An electric motor hangs on this part, which also closes the input end of a worm gearbox. Heights in mm run from the housing's end face toward the motor.

Requirements:
- Motor, IEC 90 B5: pilot 130, up to 3.5 high; four M10 bolts on a 165 circle; flange 200; shaft 24, 50 long. The motor must come off again after years in place.
- The hollow worm ends at 22, and the floor of its socket is at −25.
- Housing: 68 bore; six M8 threads, 15 deep, on an 82 circle at ±36°, ±90° and ±144° from the top.
- A shim ring, 61 × 67.7, lies on the worm bearing's cup with its outer face at −7. The cage behind it needs a free diameter of 60.
- Seal 40 × 60 × 8 on the worm.
- Worm thrust 3,900 N outward; motor weight 200 N; oil at 0.4 bar.
- 20,000 a year.

The worm and the motor shaft set the height. A motor face at 27.5 leaves 2.5 mm below the shaft's tip, and a recess 4 mm deep clears the worm's end by 1.5 mm.

The shape is a bell in die-cast A380 that draws along its axis, with walls of about 5 mm and six gussets behind the 200 mm rim. The six housing screws sit inside the bell, under the motor, where 3,900 N is 650 N each.

A 67.96 spigot, 7 mm long, centres the part and presses on the shim. It is hollowed to 60.2 for the cage and grooved for an O-ring. The seal seat and the 130 recess are turned, since both must run true to the worm.

Hexagonal sinks 4 mm deep behind the rim keep the M10 nuts from turning. Two notches in the rim let a lever prise off a stuck motor.

The model, in build123d:

```python
"""Motor flange."""

from math import cos, radians, sin, tan
from build123d import *

CUT = Mode.SUBTRACT
STOCK = 0.5
POCKET_DRAFT = 3
PLAY = 0.04
LEAD_IN = 1
BREAK = 0.5
INPUT_SEAL = (40, 60, 8)
INPUT_BEARING = (40, 68, 19)
GLAND_W = 2.8
GLAND_DEPTH = 1.5
WEB = 2.5
SCREW_HOLE = 9
FLANGE_R, FLANGE_BACK, FLANGE_H, RECESS_D, RECESS_DEPTH = 100, 18, 27.5, 130.04, 4  # recess 130 G7
BOLT_R = 82.5
BOLT_HOLE = 11
NUT = (16, 8.4)
NUT_SINK = 4
NOTCH = (12, 5)
BELL_R, BELL_KNEE, GUSSET_R = (50, 63), 5.5, 90
FLANGE_FLOOR, FLANGE_SPIGOT, FLANGE_GLAND, FLANGE_BORE, INPUT_SEAL_AT = 7, 7, -3.2, 55, 3
FLANGE_SCREW_R = 41
SEAL_BOSS = 12
CAGE_ROOM = (60.2, 4.5)  # in the spigot, behind the 32008
FLANGE_SCREW_ANGLES = (-144, -90, -36, 36, 90, 144)  # from the top


def turned(points, mode=Mode.ADD, plane=Plane.XY):
    """Revolves an outline of (radius, height) about the plane's normal."""
    with BuildSketch(Plane(plane.origin, plane.x_dir, -plane.y_dir)) as outline:
        Polygon(*points, align=None)
    revolve(outline.sketch, Axis(plane.origin, plane.z_dir), mode=mode)


def drafted(sketch, height, taper, edge=0):
    """An extrusion up or down from the XY plane, whose walls lean in and whose far edges may be rounded."""
    solids, neutral = [], Plane((0, 0, 0), z_dir=(0, 0, height))
    for face in sketch.sketch.faces():
        with BuildPart() as part:
            extrude(face, height, dir=(0, 0, 1))
            draft(part.faces().filter_by(Plane.XY, reverse=True), neutral, taper)
            if edge:
                fillet(part.edges().group_by(Axis.Z)[-1 if height > 0 else 0], edge)
        solids += part.solids()
    return Part(solids)


def rounds(plane, places, d, height, taper=0):
    """Round bosses or holes, from the plane along its normal."""
    with BuildPart() as one:
        turned([(0, 0), (d / 2, 0), (d / 2 - abs(height) * tan(radians(taper)), height), (0, height)])
    return [plane * Pos(*place) * one.part for place in places]


def circle_of(radius, count, start=0):
    return [(radius * cos(a), radius * sin(a)) for a in (radians(start + 360 * k / count) for k in range(count))]


def gland(r, bore, middle):
    """The outline of an O-ring groove in a spigot of radius r, going up."""
    root, low, high = bore / 2 - GLAND_DEPTH, middle - GLAND_W / 2, middle + GLAND_W / 2
    return [(r, low), (root, low), (root, high), (r, high)]


BOLTS, FLANGE_SCREWS = circle_of(BOLT_R, 4, 45), [circle_of(FLANGE_SCREW_R, 1, a)[0] for a in FLANGE_SCREW_ANGLES]


def flange_casting():
    top, spigot, seal = FLANGE_H + STOCK, INPUT_BEARING[1] / 2 + STOCK, INPUT_SEAL[1] / 2 - STOCK
    wall, floor, lip = RECESS_D / 2 - STOCK, top - RECESS_DEPTH, INPUT_SEAL_AT + STOCK
    cage, cage_end = CAGE_ROOM[0] / 2, CAGE_ROOM[1] - FLANGE_SPIGOT
    with BuildSketch() as pockets:  # in the motor face
        Circle(FLANGE_R - 3.5)
        Circle(RECESS_D / 2 + 4, mode=CUT)
        with PolarLocations(BOLT_R, 12, 15):
            Rectangle(40, WEB, mode=CUT)
        with PolarLocations(BOLT_R, 4, 45):
            RegularPolygon(NUT[0] / 2 + 5, 6, major_radius=False, mode=CUT)
        fillet(pockets.vertices(), 1.5)
    with BuildSketch() as traps, PolarLocations(BOLT_R, 4, 45):  # keep the nuts from turning
        RegularPolygon(NUT[0] / 2 + 0.5, 6, major_radius=False)
    with BuildSketch() as notches, PolarLocations(FLANGE_R, 2, 90):  # to prise the motor off
        Rectangle(12, NOTCH[0])
    with BuildSketch() as spokes, PolarLocations((BELL_R[0] + GUSSET_R) / 2, 6):
        Rectangle(GUSSET_R - BELL_R[0] + 4, 4)
    with BuildPart() as gussets:
        turned([(BELL_R[0] + 1, BELL_KNEE + 1.5), (GUSSET_R, FLANGE_BACK), (BELL_R[0] + 1, FLANGE_BACK)])
        add(Pos(Z=FLANGE_BACK) * drafted(spokes, BELL_KNEE - FLANGE_BACK, POCKET_DRAFT), mode=Mode.INTERSECT)
    with BuildPart() as part:
        with BuildSketch(Plane.XZ) as bell:
            Polygon((0, -FLANGE_SPIGOT - STOCK), (spigot - 0.15, -FLANGE_SPIGOT - STOCK), (spigot + 0.15, -STOCK),
                    (BELL_R[0] - 0.5, -STOCK), (BELL_R[0], BELL_KNEE), (BELL_R[1], FLANGE_BACK),
                    (FLANGE_R + 0.7, FLANGE_BACK), (FLANGE_R + 0.3, top), (0, top), align=None)
            fillet([v for v in bell.vertices() if v.Y > 0 and 0 < v.X < GUSSET_R], 2)
        revolve()
        add(gussets.part)
        turned([(0, -FLANGE_SPIGOT - STOCK), (cage + 0.3, -FLANGE_SPIGOT - STOCK), (cage, cage_end),
                (FLANGE_BORE / 2 + 0.4, cage_end), (FLANGE_BORE / 2, lip),
                (seal - 0.2, lip), (seal + 0.2, SEAL_BOSS), (seal + 3.8, SEAL_BOSS), (seal + 4.2, FLANGE_FLOOR),
                (BELL_R[0] - 5, FLANGE_FLOOR), (BELL_R[1] - 2, floor), (wall - 0.15, floor), (wall + 0.15, top), (0, top)], CUT)
        add([Pos(Z=top) * drafted(pockets, -NOTCH[1] - 1, 4, 0.8), Pos(Z=top) * drafted(notches, -NOTCH[1] - STOCK, 4),
             Pos(Z=FLANGE_BACK) * drafted(traps, NUT_SINK, 4),
             *rounds(Plane.XY.offset(FLANGE_FLOOR), FLANGE_SCREWS, 14, 6, -POCKET_DRAFT),
             *rounds(Plane.XY.offset(FLANGE_FLOOR), FLANGE_SCREWS, SCREW_HOLE - 0.6, -3, POCKET_DRAFT)], mode=CUT)
    return part.part


spigot, seal, wall, floor = (INPUT_BEARING[1] - PLAY) / 2, INPUT_SEAL[1] / 2, RECESS_D / 2, FLANGE_H - RECESS_DEPTH
with BuildPart() as part:
    add(flange_casting())
    turned([(0, -FLANGE_SPIGOT), (spigot - 0.5, -FLANGE_SPIGOT), (spigot, LEAD_IN - FLANGE_SPIGOT),
            *gland(spigot, INPUT_BEARING[1], FLANGE_GLAND), (spigot, 0), (FLANGE_R - 1.5, 0), (FLANGE_R - 1.5, FLANGE_BACK - 0.5),
            (FLANGE_R, FLANGE_BACK + 1), (FLANGE_R, FLANGE_H - BREAK), (FLANGE_R - BREAK, FLANGE_H), (wall + BREAK, FLANGE_H),
            (wall, FLANGE_H - BREAK), (wall, floor), (seal + 1, floor), (seal + 1, SEAL_BOSS + LEAD_IN), (seal, SEAL_BOSS - LEAD_IN),
            (seal, INPUT_SEAL_AT), (0, INPUT_SEAL_AT)], Mode.INTERSECT)
    add(rounds(Plane.XY, BOLTS, BOLT_HOLE, FLANGE_H) + rounds(Plane.XY, FLANGE_SCREWS, SCREW_HOLE, FLANGE_FLOOR), mode=CUT)

result = part.part
```
